Three of these keep a floor scrubber off the walls it follows: one on the brush deck and one at each end of the squeegee. That makes 900 a year.

Each turns on an upright shoulder screw with an 8 mm shoulder, 20 mm long, under a 13 mm head; the other end of the shoulder stands on a flat steel or aluminium face. On the deck, the screw is 262 mm out from the brush's axis, and fixed parts reach 303 mm. On the squeegee, it is 361 mm from the centre line, and the bar ends at 396 mm. One design must touch the wall first in both places.

The wall can push with 440 N, the rated thrust of the drive wheels. The roller runs wet, without grease, at up to 1.1 m/s along painted walls, which it mustn't mark.

The deck sets the diameter: 303 − 262 = 41 mm of radius only draws level with the fixed parts. I take 86 mm, whose 43 mm radius stands 2 mm proud there and 8 mm proud at the squeegee.

The material is acetal. It runs on a steel shoulder wet and without grease, takes up little water and is kind to paint. At 900 a year it is turned from rod in two chuckings, with no tool to pay for.

The width is 19.5 mm on a 20 mm shoulder, so 0.5 mm of end play stays when the screw is tight. The bore is 8.2 mm. Under 440 N the bearing pressure is 440 / (8 × 19.5) = 2.8 MPa, which acetal takes without a separate bush in short knocks. Wear under a long hard push is to be tested.

Both rims are rounded by 4 mm, so a tilted roller doesn't score the wall.

CAD program (CadQuery, mm):

```python
"""Guard roller."""

import cadquery as cq

ROLLER_D = 86
ROLLER_W, ROLLER_BORE, ROLLER_EDGE = 19.5, 8.2, 4

result = (
    cq.Workplane("XY")
    .circle(ROLLER_D / 2)
    .extrude(ROLLER_W)
    .edges()
    .fillet(ROLLER_EDGE)
    .faces("<Z")
    .workplane(origin=(0, 0, 0))
    .circle(ROLLER_BORE / 2)
    .cutThruAll()
)
```
